- A finger recess for the right side door of a cleaning robot. It closes the notch in the door's top edge, so that fingers and water stay out of the machine.
- Datum: the door's outer skin at the middle of the notch, and its top edge.
- The door is a 4 mm plastic skin, gently curved in plan (radius about 8 m) with a shallow facet that changes the curve with height.
- The notch is 124 mm long and 38 mm deep, open at the top, with 16 mm corners.
- The recess is fixed to the inside of the skin, and must follow it closely.
- A frame tube lies 37 mm behind the skin when the door is shut.
- The rim of the hood runs 6 mm above the door's top edge and about 10 mm outside its skin. Behind its rim the hood is hollow.
- Load: 150 N from a hand, in or out.
- Indoors, wiped with detergent. 300 a year.

The back of the door curves in two directions, and the recess has to fit it. At 300 a year I print it in PA12 powder: the curved face costs no tooling. It is painted and bonded in place.

The front face copies the inside of the skin, with 0.1 mm left for adhesive. Round the sides and bottom of the pocket runs a face 14 mm wide, some 3,500 mm² in all. A pull bears on the skin itself; a push strains the bond. 150 N make 0.04 MPa on average, and about 0.27 MPa at the upper ends if the hand pushes on the edge of the pocket's roof, 49 mm from the middle of the bond. That is still little for an adhesive.

The pocket's sides line up with the notch's, so no step shows. Its flat floor lies 24 mm behind the datum; with the door's curve, that makes it 21 to 25 mm deep along its length. Behind the floor are 6 mm of nylon. The whole piece ends 30 mm behind the skin, 7 mm short of the frame tube.

A pocket with straight sides all round would be easier to wipe, but an outward pull would hold by friction alone, and a hand could not bring the 150 N to bear. So the pocket runs on 20 mm behind the skin below the notch, and the bonded face runs round it there. Fingertips hook behind the notch's lower edge, with about 20 mm of room in the middle and 17 mm at the tighter end; a floor 5 mm further forward would leave them 15 mm in the middle. Four fingers, 80 mm wide, that pull with 150 N at the very edge bend the 4 mm skin to 14 MPa; ABS, for one, yields at about 40. The price is a trough in which water from a cloth can stand. It has to be wiped dry, and the adhesive must run round it without a break, to keep that water out of the machine.

Above the pocket is the hollow hood. Without a roof, fingers could reach over the pocket's back wall into the machine. A 3 mm roof closes it, level with the door's top edge on its underside, and passes 3 mm below the hood's rim. The roof reaches forward over the notch to the door's outer skin. That leaves a slot of about 10 mm to the rim, too narrow for a 12 mm test finger; a roof that ended at the inside of the skin would leave 14 mm.

CAD program (FreeCAD, mm):

```python
"""Right grip, drawn where it sits in the robot: x to the robot's left, y to its rear, z up from the floor. The brief's datum lies at (-434.4, -636, 644)."""

import math
import FreeCAD as App
import Part
from FreeCAD import Vector

WAIST_Y, HALF_WIDTH = -250, 445
FLANK_R = 8000
COVER_WALL = 4
COVER_TOP = 644
FRONT_SEAM_Y, REAR_SEAM_Y = -798, 66
FACET = [(200, -312, 3, 0.5), (310, -304, 8, 2), (420, -272, 24, 7), (530, -218, 38, 11), (COVER_TOP, -146, 52, 15)]
GRIP_Y, GRIP_W, GRIP_H, GRIP_DEPTH, GRIP_R = -636, 124, 38, 25, 16
GRIP_BACK, GRIP_RIM, GRIP_HOOK, GRIP_ROOF = 6, 14, 20, 3  # the pocket runs on below the notch by the hook


def flank_x(y):
    """The x of the body's left flank in plan."""
    return HALF_WIDTH - FLANK_R + math.sqrt(FLANK_R**2 - (y - WAIST_Y) ** 2)


def between(table, at):
    """The row of a table at a value of its first column."""
    a, b = next(((a, b) for a, b in zip(table, table[1:]) if at <= b[0]), table[-2:])
    return [u + (v - u) * (at - a[0]) / (b[0] - a[0]) for u, v in zip(a, b)]


def rounded_slab(x, width, height, r, top):
    """A slab 40 thick from x outward, reaching height below the cover's top, with its two lower corners rounded."""
    left, right, low = GRIP_Y - width / 2, GRIP_Y + width / 2, COVER_TOP - height
    k = r * (1 - math.sqrt(0.5))
    a, b = Vector(x, left, top), Vector(x, left, low + r)
    c, d = Vector(x, left + r, low), Vector(x, right - r, low)
    e, f = Vector(x, right, low + r), Vector(x, right, top)
    outline = Part.Wire([
        Part.makeLine(a, b),
        Part.Arc(b, Vector(x, left + k, low + k), c).toShape(),
        Part.makeLine(c, d),
        Part.Arc(d, Vector(x, right - k, low + k), e).toShape(),
        Part.makeLine(e, f),
        Part.makeLine(f, a),
    ])
    return Part.Face(outline).extrude(Vector(40, 0, 0))


def side_body(wall):
    """The left flank as a slab, a wall inside its skin, with the sweeping facet."""
    front, rear, wires = FRONT_SEAM_Y - 20, REAR_SEAM_Y + 20, []
    for z, ridge, width, depth in [*FACET[:-1], between(FACET, COVER_TOP + 20)]:
        def skin(y, dip=0.0):
            return Vector(flank_x(y) - dip - wall, y, z)
        ridge += 0.62 * wall * depth / width  # the mitre that keeps the wall even
        foot, back = ridge - width, [Vector(HALF_WIDTH - 60, y, z) for y in (front, rear)]
        wires.append(Part.Wire([
            Part.Arc(skin(rear), skin((rear + ridge) / 2), skin(ridge)).toShape(),
            Part.makeLine(skin(ridge), skin(foot, depth)),
            Part.Arc(skin(foot, depth), skin((foot + front) / 2, depth / 4), skin(front)).toShape(),
            Part.makeLine(skin(front), back[0]),
            Part.makeLine(back[0], back[1]),
            Part.makeLine(back[1], skin(rear)),
        ]))
    return Part.makeLoft(wires, True, False, False, 8)


def make_left_grip():
    """The pocket behind the notch in a side panel, bonded to its inside. Fingertips hook behind the skin below the notch, and a roof shuts them out of the hood."""
    skin = flank_x(GRIP_Y)
    back, height = skin - GRIP_DEPTH - GRIP_BACK, GRIP_H + GRIP_HOOK
    top = COVER_TOP + GRIP_ROOF
    grip = rounded_slab(back, GRIP_W + 2 * GRIP_RIM, height + GRIP_RIM, GRIP_R + GRIP_RIM, top)
    grip = grip.common(side_body(COVER_WALL + 0.1))
    grip = grip.cut(rounded_slab(skin - GRIP_DEPTH, GRIP_W, height, GRIP_R, top + 10))
    roof = Part.makeBox(40, GRIP_W, GRIP_ROOF, Vector(back, GRIP_Y - GRIP_W / 2, COVER_TOP))
    roof = roof.common(side_body(0))  # the roof, out to the door's outer skin
    return grip.fuse(roof).removeSplitter()


result = make_left_grip().mirror(Vector(0, 0, 0), Vector(1, 0, 0))
Part.show(result)
```
